Background: the innermost shaft of a robot's wrist runs inside another shaft and turns a cross shaft at right angles, at equal speed. All distances are from the point where the axes cross.

- Front support: ball bearing 15 × 28 × 7, at 26 to 33 mm.
- Rear support: a needle cage 14 × 20 × 12, at 153 to 165 mm, running directly on the shaft. It goes in from the rear while its race in the outer shaft is still 20.04 mm wide; the outer shaft's own coupling, pressed on last, closes the race to G6. A seal for Ø14 lies at 149 to 152 mm.
- The outer shaft has an 18 mm bore from 33 to 149 mm.
- The front of the outer shaft is hollowed at 45°, from Ø36 at 26 mm to Ø46 at 21 mm.
- A coupling with a Ø14 bore, made for a 4 mm key, is pressed on between 165.5 and 190 mm.
- Peak torque 11.1 N m at about 3,850 rpm, in oil.
- Quantity: 400 a year.

The needles run on the shaft itself, so its skin must be hard. That points to 16MnCr5: turned, with teeth and keyseat milled, then case-hardened and ground. The gear is in one piece with the shaft, because the front bearing follows so closely that no hub fits behind the teeth.

Equal speed at right angles gives a mitre gear. I take 16 teeth of module 2.5, 8 mm wide. It is 43.5 mm over the tips and turns inside the 45° hollow. At the mean radius of 17.2 mm the teeth carry 11.1/0.0172 = 650 N.

From the gear backward the steps follow what sits on them: a Ø18 shoulder for the ball bearing, 15.01 for its seat, 14 for seal and needles, and 14.04 for the coupling's press fit. The 3 mm needles just pass that seat on their way in: 14.04 + 2 × 3 = 20.04, the width of the open race. Inside the 18 mm bore the shaft keeps 1.5 mm of air.

The keyseat is 2.5 mm deep. Taken as a round bar of the remaining 11.5 mm, the shaft sees 37 MPa there.

The model, in FreeCAD:

```python
"""A6 bevel shaft."""

import math

import FreeCAD as App
import Part
from FreeCAD import Vector


class Bevel:
    """A straight bevel gear that lies below its apex."""

    def __init__(self, module, teeth, angle, face):
        self.module = module
        self.teeth = teeth
        self.angle = angle
        self.face = face

    @property
    def cone(self):
        return self.module * self.teeth / 2 / math.sin(math.radians(self.angle))

    def point(self, modules, toe=False):
        """Radius and height of the point so many modules above the pitch cone, at the heel or the toe."""
        a, k, h = math.radians(self.angle), 1 - toe * self.face / self.cone, modules * self.module
        return k * (self.cone * math.sin(a) + h * math.cos(a)), k * (h * math.sin(a) - self.cone * math.cos(a))


class Key:
    """DIN 6885 parallel key, sunk in the shaft."""

    def __init__(self, width, height, length, sunk):
        self.width = width
        self.height = height
        self.length = length
        self.sunk = sunk


def polar(radius, angle):
    return radius * math.cos(math.radians(angle)), radius * math.sin(math.radians(angle))


LEAD_IN = 0.5
TIGHT = 0.04  # goes on a pressed shaft
SNUG = 0.01  # bearing seats, k5 and M7
BACKLASH = 0.16
SMALL_KEY = Key(4, 4, 18, 2.5)  # one size for all wrist shafts, whose walls are thin; 76 MPa on this one's key at peak torque
SMALL_MITRE = Bevel(2.5, 16, 45, 8)
START = -190
A6_BEVEL_SHAFT = [(14 + TIGHT, 24.5), (14, 17.5), (15 + SNUG, 122), (18, 2)]  # diameter, length
AXIS = Vector(0, 0, 1)


def spun(points):
    """The solid that an outline of (radius, z) gives about z."""
    outline = [Vector(r, 0, z) for r, z in points]
    face = Part.Face(Part.makePolygon(outline + outline[:1]))
    return face.revolve(Vector(0, 0, 0), AXIS, 360)


def contour(steps, start):
    """The corners (radius, z) of a row of steps, with a lead-in on each edge that stands out."""
    points, z, before = [], start, 0
    for diameter, length in steps:
        r = diameter / 2
        points += [(r - LEAD_IN, z), (r, z + LEAD_IN)] if diameter - before > 1.5 else [(r, z)]
        z += length
        points.append((r, z))
        before = diameter
    return points


def keyseat(diameter, z, key=SMALL_KEY):
    """The room that a key takes in the shaft, on the +x side."""
    x, r, h = diameter / 2 - key.sunk, key.width / 2, (key.length - key.width) / 2
    a, b = Vector(x, r, z - h), Vector(x, r, z + h)
    c, d = Vector(x, -r, z + h), Vector(x, -r, z - h)
    slot = Part.Wire([
        Part.LineSegment(a, b).toShape(),
        Part.Arc(b, Vector(x, 0, z + h + r), c).toShape(),
        Part.LineSegment(c, d).toShape(),
        Part.Arc(d, Vector(x, 0, z - h - r), a).toShape(),
    ])
    return Part.Face(slot).extrude(Vector(key.height, 0, 0))


def flank(module, teeth, top):
    """Radius and half angle of a 20 degree involute gap, from the root to so many modules above the pitch circle."""
    pitch, pressure = module * teeth / 2, math.radians(20)
    base, root = pitch * math.cos(pressure), pitch - 1.25 * module
    radii = [root] + [base + (pitch + top * module - base) * (k / 6) ** 1.5 for k in range(7)]
    rolls = [math.acos(min(base / r, 1)) for r in radii]
    return [(r, (math.pi * module / 2 + BACKLASH / 2) / 2 / pitch - math.tan(pressure) + pressure + math.tan(t) - t) for r, t in zip(radii, rolls)]


def gap_wire(side, z):
    """A tooth gap about +x, from one flank's points, root first."""
    left = [Vector(x, y, z) for x, y in side]
    right = [Vector(x, -y, z) for x, y in side]
    left_curve, right_curve = Part.BSplineCurve(), Part.BSplineCurve()
    left_curve.interpolate(left[1:])
    right_curve.interpolate(right[1:])
    return Part.Wire([
        Part.LineSegment(left[0], left[1]).toShape(),
        left_curve.toShape(),
        Part.LineSegment(left[-1], right[-1]).toShape(),
        right_curve.toShape(),
        Part.LineSegment(right[1], right[0]).toShape(),
        Part.LineSegment(right[0], left[0]).toShape(),
    ])


def bevel_flank(gear):
    """One flank of a gap, where it cuts the plane 1 below the apex."""
    lean = math.cos(math.radians(gear.angle))
    points = [(*gear.point(r / gear.module - gear.teeth / lean / 2), a / lean) for r, a in flank(gear.module, gear.teeth / lean, 1.2)]
    return [polar(-r / z, math.degrees(a)) for r, z, a in points]


def bevel_teeth(gear):
    """The gaps between the teeth."""
    depths = -gear.point(1, toe=True)[1] - 0.5, -gear.point(-1.25)[1] + 0.3
    side = bevel_flank(gear)
    gap = Part.makeLoft([gap_wire([(x * d, y * d) for x, y in side], -d) for d in depths], True, True)
    return [gap.rotated(Vector(0, 0, 0), AXIS, (k + 0.5) * 360 / gear.teeth) for k in range(gear.teeth)]


def bevel_contour(gear, steps, start):
    """Contour of a bevel gear's blank with its shank, closed along the axis."""
    outer = contour(steps, start)
    back, toe = gear.point(-1.6), gear.point(1, toe=True)
    return outer + [(back[0], outer[-1][1]), back, gear.point(1), toe, (0, toe[1]), (0, start)]


gear = SMALL_MITRE

wheel = spun(bevel_contour(gear, A6_BEVEL_SHAFT, START))
# the seam of the turned faces lies in a gap, so that each tooth's tip is one face
wheel = wheel.rotated(Vector(0, 0, 0), AXIS, 180 / gear.teeth)
wheel = wheel.cut(bevel_teeth(gear))
wheel = wheel.cut(keyseat(14, -178))

result = wheel
Part.show(result)
```
